The chest of a 160 mm tall toy robot is wanted as a shell that joins a rear half on the plane through both shoulders. Heights are from the floor, other sizes from the robot's vertical axis. The shell stands on a gear cover 28.5 mm up, held by 2.3 mm screws from below at 28.5 mm to each side and forward. The cover's arches, 26.85 mm in radius, surround wheel axles 24.5 mm up. The head's collar, 27 mm in radius with a 28.5 mm flange below 90.2 mm, must be held without turning; it has a 2.2 mm slot in front. Arm pegs of 7.4 mm turn 78 mm up, in a wall from 35.2 to 38 mm out, and may pass on 0.9 N·m from a child's push. Four screws come from behind at (±28.4, 84.3) and (±35, 56), through tubes of the rear half that end 10 and 11 mm forward of the shoulders' plane, where they meet the chest. A badge has 3 mm pegs at ±13, 77 mm up. The 400 g toy must stand falls of 850 mm. 100,000 a year.

Since the seam passes through the shoulders and the neck, closing the body traps both arms and the head, and none of them needs a screw of its own. The shell is moulded in ABS with a 1.2 mm wall and draws forward; only the upright pilots in its two lugs need slides, from below.

At each shoulder the wall is thickened to 2.8 mm and carries half of a 7.55 mm bore. A push on the arm bears on the bore and the faces of this block; so short a seat needs a test. At the neck a lip of 27.15 mm radius lies over the collar's flange, and a key 2 mm wide enters its slot and stops the head from turning.

The wheel openings have a radius of 27 mm, 0.15 mm outside the cover's arches. The front one widens forward for draft. What remains between them are corner legs, swelled by rounded ridges, with lugs 7 mm high for the screws from below. Four 4.6 mm bosses with 1.8 mm pilots take the screws from behind, so the chest shows no screw heads.

CAD program (build123d, mm):

```python
"""Body front."""

from functools import cache
from math import cos, hypot, radians, sin, tan
from build123d import *

SHELL = 1.2  # the wall
DRAFT = 1
RIB_DRAFT = 0.6
GAP = 0.1
PILOT_D = 1.8
BOSS_D = 4.6
WHEEL_R = 24.5
AXLE_Z = WHEEL_R
RUN = 0.15
BAND_Z = (23.3, 28.5)
CORNER_SCREW = 28.5
ARCH_R, ARCH_KNEE, ARCH_LEAN = 27, 19, 2
SKIN = [(26, 47, 47, 44.9), (31, 47.2, 47.2, 45.1), (36, 47.4, 47.4, 45.2), (41, 47.4, 47.3, 44.7), (46, 47.2, 46.9, 43.6),
        (51, 46.5, 45.8, 41.9), (56, 44.6, 43, 39.6), (61, 41.2, 38.2, 37.6), (66, 38.6, 34.7, 36.4), (71, 37.7, 33.6, 35.9),
        (76, 37.4, 33.4, 35.7), (81, 37, 33.2, 35.4), (86, 35.8, 32.7, 34.5), (91, 32.8, 31.8, 32.4), (96, 28, 29.5, 28.8)]
HEM_Z, LUG_H = BAND_Z[1], 7
LEG_RIDGE = (36.9, 9, 48)  # a barrel that swells each leg: its axis on the diagonal, its radius and its top
NECK_R, NECK_Z, NECK_SLOPE = 27, 91.7, 5
NECK_KEY = 2
BODY_SCREWS = [(28.4, 84.3, 10), (35, 56, 11)]  # x, z, and how far the joint lies before the seam
BADGE_PEG = (13, 77)
BADGE_PEG_D = 3
SHOULDER_Z = 78
ARM_SEAT = (35.2, 38)  # the body's bearing, inside and outside
ARM_PEG_D = 7.4
FRONT = Plane.XZ.location  # x to the right, y up, z forward
SIDE = Plane.YZ.location  # x backward, y up, z to the right


def slope(angle):
    return tan(radians(angle))


def polar(r, angle):
    return r * cos(radians(angle)), r * sin(radians(angle))


def both_sides(half):
    """The closed outline of which half lies at +x."""
    return half + [(-x, y) for x, y in reversed(half) if x]


def outline(corners, radius=0):
    with BuildSketch() as sketch:
        Polygon(*corners, align=None)
        if radius:
            fillet(sketch.vertices(), radius)
    face = sketch.face()
    return face if face.normal_at().Z > 0 else -face


def turned(*corners):
    """A solid of revolution about z through corners (radius, z)."""
    return Solid.revolve(FRONT * outline(corners), 360, Axis.Z)


def pin(d, z0, z1):
    return Solid.make_cylinder(d / 2, abs(z1 - z0), Plane.XY.offset(min(z0, z1)))


def boss(d, tip, root, draft=RIB_DRAFT):
    """A boss or core pin: d across at its tip, thicker toward its root."""
    return turned((0, tip), (d / 2, tip), (d / 2 + abs(root - tip) * slope(draft), root), (0, root))


def pilot(mouth, floor):
    """The hole for a tapping screw, PILOT_D across at half depth."""
    return boss(PILOT_D - abs(mouth - floor) * slope(RIB_DRAFT), floor, mouth)


def drafted(face, root, tip, draft=DRAFT):
    """An outline at height root, drawn up or down to tip and narrowing on the way."""
    way = Vector(0, 0, abs(tip - root))
    solid = Solid.extrude_taper(face, way, draft) if draft else Solid.extrude(face, way)
    return Pos(0, 0, root) * (solid if (solid.center().Z > 0) == (tip > root) else solid.mirror(Plane.XY))


def rib(x, y, tip, root, draft=RIB_DRAFT):
    """A rib that spans x and y (from, to) at its tip, thicker toward its root."""
    more = abs(root - tip) * slope(draft)
    (x0, x1), (y0, y1) = sorted(x), sorted(y)
    return drafted(outline([(x0 - more, y0 - more), (x1 + more, y0 - more), (x1 + more, y1 + more), (x0 - more, y1 + more)]), root, tip, draft)


def block(x, y, z):
    return rib(x, y, z[1], z[0], 0)


def about(size):
    return -size / 2, size / 2


def along_axle(x=0.0, out=0.0):
    """A place on the front drive's axle, or beside it, with z pointing outward."""
    return Pos(x, -out, AXLE_Z) * FRONT


def arch(r):
    """A wheel arch about the axle: a round top, straight shoulders and upright legs."""
    knee = polar(r / cos(radians(ARCH_KNEE)), ARCH_KNEE)
    shoulder = polar(r, 2 * ARCH_KNEE)
    foot = (knee[0] + (knee[1] + 6) * slope(ARCH_LEAN), -6)
    with BuildSketch() as sketch:
        with BuildLine():
            ThreePointArc(shoulder, (0, r), (-shoulder[0], shoulder[1]))
            Polyline(*both_sides([shoulder, knee, foot]))
        make_face()
    face = sketch.face()
    return face if face.normal_at().Z > 0 else -face


@cache
def skin(inset):
    """The body's front, inset from its outside, running a little past the seam."""
    sections = []
    for k, (z, *sizes) in enumerate(SKIN):
        below, above = SKIN[max(k - 1, 0)], SKIN[min(k + 1, len(SKIN) - 1)]
        side, front, corner = (size - inset * hypot(1, (b - a) / (above[0] - below[0])) for size, a, b in zip(sizes, below[1:], above[1:]))
        oval = lambda a: 1 / hypot(cos(radians(a)) / side, sin(radians(a)) / front)
        points = [(*polar(oval(a) + (corner - oval(45)) * sin(radians(2 * a)) ** 2, -a), z) for a in range(-30, 211, 15)]
        sections.append(Wire([Edge.make_spline(points, parameters=list(range(len(points)))), Edge.make_line(points[-1], points[0])]))
    return Solid.make_loft(sections)


def neck_cone(z):
    """All that lies above a shallow cone through the neck at height z."""
    return turned((0, z + NECK_R * slope(NECK_SLOPE)), (60, z - (60 - NECK_R) * slope(NECK_SLOPE)), (60, 120), (0, 120))


def end_arch():
    """The opening over the front wheel, widening forward."""
    return along_axle() * drafted(arch(ARCH_R + 22 * slope(RIB_DRAFT)), CORNER_SCREW + 22, CORNER_SCREW, RIB_DRAFT)


def side_arches():
    return [Rot(0, 0, way) * along_axle() * drafted(arch(ARCH_R), CORNER_SCREW + 3.5, 52, 0) for way in (90, -90)]


def arm_bores():
    return [Pos(0, 0, SHOULDER_Z) * SIDE * pin(ARM_PEG_D + RUN, side * (ARM_SEAT[0] - 0.5), side * (ARM_SEAT[1] + 1)) for side in (1, -1)]


def corner_pilots():
    return [Pos(side * CORNER_SCREW, -CORNER_SCREW) * pilot(HEM_Z - 1, HEM_Z + LUG_H) for side in (1, -1)]


def leg_ridge():
    out, r, top = LEG_RIDGE
    with BuildPart() as ridge:
        with BuildSketch(Plane.XZ):
            with BuildLine():
                ThreePointArc((r - 1.1, HEM_Z - 1), (r, HEM_Z + 6), (r - 3.6, top))
                Polyline((r - 3.6, top), (0, top), (0, HEM_Z - 1), (r - 1.1, HEM_Z - 1))
            make_face()
        revolve()
    return Pos(0, -out) * Rot(0, 0, 90) * ridge.part


def body_half(outside=(), hollow=(), inside=()):
    """What both halves of the body share, as the front one stands."""
    with BuildPart() as room:
        add(skin(SHELL))
        add(neck_cone(NECK_Z - 1.4), mode=Mode.SUBTRACT)
        add(pin(2 * NECK_R + 0.3, NECK_Z - 4, NECK_Z + 4))
        for solid in hollow:
            add(solid)
        for side in (1, -1):
            add(FRONT * rib((side * ARM_SEAT[0], side * 42), (SHOULDER_Z - 6.5, SHOULDER_Z + 6), -1, 20), mode=Mode.SUBTRACT)
            add(FRONT * rib((side * (ARCH_R - 1), side * (CORNER_SCREW + 2.3)), (HEM_Z - 3, HEM_Z + LUG_H), CORNER_SCREW, 42, DRAFT), mode=Mode.SUBTRACT)
        for solid in inside:
            add(solid, mode=Mode.SUBTRACT)
    with BuildPart() as half:
        add(skin(0))
        add(neck_cone(NECK_Z), mode=Mode.SUBTRACT)
        for side in (1, -1):
            add(Pos(0, 0, SHOULDER_Z) * SIDE * turned(*((r, side * x) for r, x in ((0, 34), (10.6, 34), (9, ARM_SEAT[1] - 0.07), (0, ARM_SEAT[1] + 0.08)))))
            add(Rot(0, 0, side * 45) * leg_ridge())
        for solid in outside:
            add(solid)
        add(block((-60, 60), (-70, 0), (HEM_Z, 110)), mode=Mode.INTERSECT)
        add(room.part, mode=Mode.SUBTRACT)
        add([end_arch(), *side_arches(), *arm_bores()], mode=Mode.SUBTRACT)
        with Locations((CORNER_SCREW, -CORNER_SCREW), (-CORNER_SCREW, -CORNER_SCREW)):
            add(pin(BOSS_D, HEM_Z, HEM_Z + LUG_H - 0.1))
        add(corner_pilots(), mode=Mode.SUBTRACT)
    return half.part


def screw_places(screws):
    """Where a front boss meets a rear tube; z points forward."""
    return [FRONT * Pos(side * x, z, forward) for x, z, forward in screws for side in (1, -1)]


places = screw_places(BODY_SCREWS)
pegs = [FRONT * Pos(side * BADGE_PEG[0], BADGE_PEG[1]) for side in (1, -1)]
key = FRONT * rib(about(NECK_KEY), (NECK_Z - 3, NECK_Z - 1), NECK_R + 0.2, 34)
with BuildPart() as front:
    add(body_half(inside=[*(p * boss(BOSS_D, 0, 20) for p in places), *(p * boss(BADGE_PEG_D + 2.2, 27.5, 34) for p in pegs), key]))
    with Locations(*places):
        add(pilot(0, 7.2), mode=Mode.SUBTRACT)
    with Locations(*pegs):
        add(pin(BADGE_PEG_D + GAP, 27, 36), mode=Mode.SUBTRACT)

result = front.part
```
